Half of a ladder hinge's outer member; 180,000 a year. The other half closes on it over a finished, plated lock. Datum: pivot axis and hinge midplane; x across the rail, y along it.

- Rail: from y 65 to a rung at 124.4, bore x 6.3 to 64.3, 22 mm wide. 6.4 mm rivets cross its narrow sides on the midplane at y 78 and 103.
- Other half: front flange from x 9.0 inward, back flange's inside at x 61.8.
- Disc: 5.3 mm thick, 10 mm at its hub (radius 11). Its rim passes the front flange at radius 45 and the back one at 50. With the hinge straight its shoulder lies at y 10.9; in an overload it stops against the back flange.
- Pivot: 12 mm.
- Lock bolt: 6.1 mm thick, pointing at the pivot, 61° from x. Its ears lie 32 to 44.5 mm out (one flank from 33.5), travel 15 mm outward and push sideways with 4.8 kN.
- Spring seat: tab 6 x 2.28 mm, 80 mm out.
- Lever journal: 13 mm at (48.5, 29). Tie rivet: 5 mm at (55, 47).

The shell is pressed from 2.28 mm S355 sheet, pierced and zinc plated.

The bolt's window is 6.3 mm wide. Its edge takes up to 4,800 / (11 x 2.28) = 191 MPa. The far end flares, so that its round corners clear the drawn bolt.

Round the pivot the sheet is dished 3.1 mm inward, to guide the disc's hub. Round the head only a low lip is left, for the disc to pass; the back flange starts at y 12 and the front one at y 49.

Welding would burn the plating of the finished lock, so the rail's rivets join the halves. The back flange steps in by 2.5 mm, behind the other half's, while the front one stays outside. Both run on past the midplane as lugs 47 mm long, with 6.8 mm holes, so every rivet goes through two sheets.

The shank ends at y 124, short of the rung; a 36 mm hole lightens it.

The model, in FreeCAD:

```python
"""Outer shell left."""

from math import atan2, cos, radians, sin, tan
import FreeCAD as App
import Part
from FreeCAD import Vector

STILE_D = 64
STILE_T = 25
STILE_WALL = 1.5
FLANGE_WALL = 3
STILE_START = 65  # from the pivot
RIVET_AT = (13, 38)
SCREW_HEAD_H = 3.3
STILE_GAP = SCREW_HEAD_H  # pivot to stile: with the ladder folded, screw heads on its stiles meet
STILE_X = STILE_GAP + STILE_D / 2
SHEET = 2.28
BEND_R = 2
FORM_R = 4
EDGE_R = BEND_R + SHEET
SHANK_PLAY, SHANK_END = 0.2, 124  # the shank goes in as far as the first rung
HALF = STILE_T / 2 - STILE_WALL - SHANK_PLAY
FRONT = STILE_GAP + FLANGE_WALL + SHANK_PLAY
BACK = STILE_GAP + STILE_D - FLANGE_WALL - SHANK_PLAY
SEAM = 0.1  # half the gap between the flanges of left and right shells
JOG_AT, LAP_AT, JOG_R, LAP_PLAY = 54, 63, 10, 0.2  # one flange of each outer shell steps in, to lie behind the other shell's
LAP_BACK = BACK - SHEET - LAP_PLAY  # the left shell is set in at the back
LUG_H, LUG_ANGLE = 10.3, 65  # their flanges go on past the seam as lugs, so that every rivet passes through both shells
LUG_L, LUG_AT = 47, STILE_START + sum(RIVET_AT) / 2  # a lug's length at the seam, and its middle
LUG_R, LUG_ROOT_R, LUG_FOOT = 1.2, 3, 2.5  # its corners, its roots, and the room that a root takes
LAP_HOLE = 6.8  # lets a rivet through two lugs whose holes are up to 0.4 out of line; it swells to fill them
LIGHT_D, LIGHT_AT = 36, 98  # hole that lightens the shank
RUN_OUT = 11  # how far the pressed form goes on past the trimmed edge
HEAD_R, HEAD_SLANT, SHOULDER_R, THROAT_R = 38, 33, 35, 30
STOP_Y, MOUTH_Y = 12, 49  # where the back and front flanges of the outer shells begin
HUB_R, HUB_FOOT_R, DISH_DEPTH = 11, 17, 3.1
LIP_Z = HALF - DISH_DEPTH - SHEET
PIVOT_D = 12
PIVOT_PLAY = 0.1
PLAY = 0.2
TIE_AT = (55, 47)
TIE_HOLE = 5.2
BOLT_ANGLE = 61  # the stem of the drawn bolt passes the tail of the nearest stile rivet
BOLT_T = 6.1
BOLT_NOSE = 32
EAR_L = 12.5
STROKE = 15
TAKE_UP = 1.5
ROOT_R = 2.5  # at the foot of the window
WINDOW_PLAY = 0.2
RELIEF = 2.5  # the far end of the window flares, so that its round corners clear the bolt
TALL_NOSE_R = BOLT_NOSE + STROKE + 3  # the disc's highest tooth, which even the drawn bolt can't get over
SPRING_L = 29
GUIDE_END = TALL_NOSE_R + 1
SEAT_AT = GUIDE_END + SPRING_L
SEAT_T = 2.28
TAB_W = 6
AXLE = (48.5, 29)
JOURNAL_D = 13


def nearest(shape, point):
    """The edge whose middle is nearest to a point."""
    return min(shape.Edges, key=lambda e: e.CenterOfMass.distanceToPoint(point))


def rounded(face, corners, run):
    """A flat face extruded along run, with its corners rounded, each given as a point and radius."""
    solid = face.extrude(run)
    for at, r in corners:
        if r:
            solid = solid.makeFillet(r, [nearest(solid, at + run * 0.5)])
    return solid


def rounded_polygon(outline, run):
    """A prism from corners with their radii."""
    points = [at for at, _ in outline]
    return rounded(Part.Face(Part.makePolygon(points + points[:1])), outline, run)


def outer_form(inset):
    """What lies under one skin of an outer shell: inset 0 is its outside, SHEET its inside."""
    slant, end = radians(HEAD_SLANT), SHANK_END + RUN_OUT - inset
    head, front, back, lap_back = HEAD_R - inset, FRONT + inset, BACK - inset, LAP_BACK - inset
    shift = inset * tan(atan2(BACK - LAP_BACK, LAP_AT - JOG_AT) / 2)
    tangent = Vector(head * cos(slant), -head * sin(slant), -RUN_OUT)
    shoulder = Vector(back, (back * cos(slant) - head) / sin(slant), -RUN_OUT)
    jog = Vector(back, JOG_AT - shift, -RUN_OUT)
    lap = Vector(lap_back, LAP_AT - shift, -RUN_OUT)
    back_end = Vector(lap_back, end, -RUN_OUT)
    front_end = Vector(front, end, -RUN_OUT)
    throat = Vector(front, (head**2 - front**2) ** 0.5, -RUN_OUT)
    sides = Part.makePolygon([tangent, shoulder, jog, lap, back_end, front_end, throat])
    round_head = Part.Arc(throat, Vector(-head, 0, -RUN_OUT), tangent).toShape()

    top = HALF - inset
    form = rounded(Part.Face(Part.Wire(sides.Edges + [round_head])), [
        (shoulder, SHOULDER_R - inset),
        (throat, THROAT_R + inset),
        (jog, JOG_R - inset),
        (lap, JOG_R + inset),
        (back_end, EDGE_R + 1 - inset),
        (front_end, EDGE_R + 1 - inset),
    ], Vector(0, 0, RUN_OUT + top))
    form = form.makeFillet(EDGE_R - inset, [e for e in form.Edges if e.CenterOfMass.z > top - 0.01])

    floor = top - DISH_DEPTH
    grow = inset * tan(atan2(DISH_DEPTH, HUB_FOOT_R - HUB_R) / 2)
    # dish round the pivot
    form = form.cut(Part.makeCone(HUB_R + grow, HUB_FOOT_R + grow, DISH_DEPTH, Vector(0, 0, floor)))
    form = form.makeFillet(FORM_R + inset, [nearest(form, Vector(0, 0, floor))])
    return form.makeFillet(FORM_R + SHEET - inset, [nearest(form, Vector(0, 0, top))])


def window():
    """The bolt's slot in an outer shell, along and across the line of the bolt. It keeps the tip on its line over the whole stroke."""
    side, start, end = BOLT_T / 2 + WINDOW_PLAY / 2, BOLT_NOSE - TAKE_UP - ROOT_R, BOLT_NOSE + EAR_L + STROKE
    corners = [(start, side, ROOT_R), (start, -side, ROOT_R), (end - 2 * RELIEF, -side, 3),
               (end, -side - RELIEF, 1.5), (end, side + RELIEF, 1.5), (end - 2 * RELIEF, side, 3)]
    return [(Vector(x, y, 0), r) for x, y, r in corners]


def lug(x, high):
    """Corners of a lug at x, with their radii. It starts inside its flange."""
    root, run = LUG_L / 2, high / tan(radians(LUG_ANGLE))
    half = [(root + LUG_FOOT, HALF / 2, 0), (root + LUG_FOOT, SEAM, 0), (root, SEAM, LUG_ROOT_R), (root - run, SEAM - high, LUG_R)]
    return [(Vector(x, LUG_AT - y, z), r) for y, z, r in half] + [(Vector(x, LUG_AT + y, z), r) for y, z, r in half[::-1]]


part = outer_form(0).cut(outer_form(SHEET))

# trimmed at the seam and at the end of the shank
part = part.common(Part.makeBox(200, 200, HALF, Vector(-100, SHANK_END - 200, SEAM)))

# round the head only a lip is left, for the disc to pass
below_lip = Part.makePolygon([
    Vector(-BACK, -BACK, 0),
    Vector(BACK, -BACK, 0),
    Vector(BACK, STOP_Y, 0),
    Vector(HEAD_R, STOP_Y, 0),
    Vector(HEAD_R, MOUTH_Y, 0),
    Vector(-BACK, MOUTH_Y, 0),
    Vector(-BACK, -BACK, 0),
])
part = part.cut(Part.Face(below_lip).extrude(Vector(0, 0, LIP_Z)))

# window and tab slot, on the line of the bolt
slot = Part.makeBox(SEAT_T + PLAY, TAB_W + PLAY, HALF, Vector(SEAT_AT - PLAY, -(TAB_W + PLAY) / 2, 0))
for opening in (rounded_polygon(window(), Vector(0, 0, HALF)), slot):
    part = part.cut(opening.rotated(Vector(0, 0, 0), Vector(0, 0, 1), BOLT_ANGLE))

for at, d in [((0, 0), PIVOT_D + PIVOT_PLAY), (AXLE, JOURNAL_D + PLAY), (TIE_AT, TIE_HOLE), ((STILE_X, LIGHT_AT), LIGHT_D)]:
    part = part.cut(Part.makeCylinder(d / 2, HALF, Vector(*at, 0)))

# the flange that is set in reaches to the other shell's bend
for x, high in [(FRONT, LUG_H), (LAP_BACK - SHEET, SEAM + HALF - EDGE_R)]:
    part = part.fuse(rounded_polygon(lug(x, high), Vector(SHEET, 0, 0)))
part = part.removeSplitter()

for y in RIVET_AT:
    part = part.cut(Part.makeCylinder(LAP_HOLE / 2, BACK, Vector(0, STILE_START + y, 0), Vector(1, 0, 0)))

result = part.removeSplitter()
Part.show(result)
```
